A hydraulic valve bank of 6.5 kg and a small terminal box hang on the side of a slewing tower and need an upright plate to hold them. Measure x along the tower's side from the slewing axis, and heights from the deck. Two ribs, 10 mm thick, offer straight vertical edges up to 129 mm high, at x = −179 and 151. The bank has two M6 screws at x = 28, at heights of 73 and 256 mm. The box has two M5 screws at a height of 163, at x = −215 and −87. Hoses run underneath, up to 50 mm high. Above, a moving cylinder with its hoses comes down to 272 mm at x = −45, falling to 249 at x = −224. The site is outdoors, with shocks of 3 g. Twelve a year.

The load is small: at 3 g the bank pulls with about 190 N. The plate's shape comes from what surrounds it. I cut it by laser from 6 mm S355, thick enough to take M6 and M5 threads without nuts, since its back is hard to reach.

The lower edge lies at 63 mm, over the hoses. That leaves 66 mm of the left-hand rib's edge to weld to, and 63 mm of the right-hand one's. The plate runs from x = −224, just past the box's outer screw, to 162, just past the right-hand rib.

Its top follows the cylinder. Behind the box it stops at 245 mm. At the valve bank it rises to 265, as the upper M6 screw at 256 needs metal round it and the cylinder is higher there. To the right of the bank the plate carries nothing, so it slopes down to 126 mm, close to the top of the rib's straight edge.

The model, in FreeCAD:

```python
"""Valve plate. x runs from the slewing axis, and the deck lies at y = 451. The bank and the box sit on the face at z = 0, the ribs meet the one at z = 6."""

import FreeCAD as App
import Part
from FreeCAD import Vector

VALVE_PLATE, VALVE_PLATE_T = [(-224, 514), (162, 514), (162, 577), (106, 577), (67, 716), (-22, 716), (-45, 696), (-224, 696)], 6  # under the tilt cylinder's sweep
VALVE_AT = (28, 612)
VALVE_SCREWS = [(0, -88), (0, 95)]
TERMINAL_BOX = (110, 170, 60)
TERMINAL_AT = (-151, 614)
EAR = 9


def outline(nodes):
    """A face bounded by straight lines through the nodes."""
    return Part.Face(Part.makePolygon([Vector(x, y, 0) for x, y in nodes + nodes[:1]]))


def holes(shape, points, d):
    return shape.cut([Part.makeCylinder(d / 2, VALVE_PLATE_T + 2, Vector(x, y, -1)) for x, y in points])


def ear_holes(size, at=(0, 0), across=False):
    """The two screws of a housing: above and below it, or at its sides."""
    return [(at[0] + across * way * (size[0] / 2 + EAR), at[1] + (not across) * way * (size[1] / 2 + EAR)) for way in (-1, 1)]


def make_valve_plate():
    plate = outline(VALVE_PLATE).extrude(Vector(0, 0, VALVE_PLATE_T))
    plate = holes(plate, [(VALVE_AT[0] + a, VALVE_AT[1] + b) for a, b in VALVE_SCREWS], 6)
    plate = holes(plate, ear_holes(TERMINAL_BOX, TERMINAL_AT, True), 5)
    return plate


result = make_valve_plate()
Part.show(result)
```
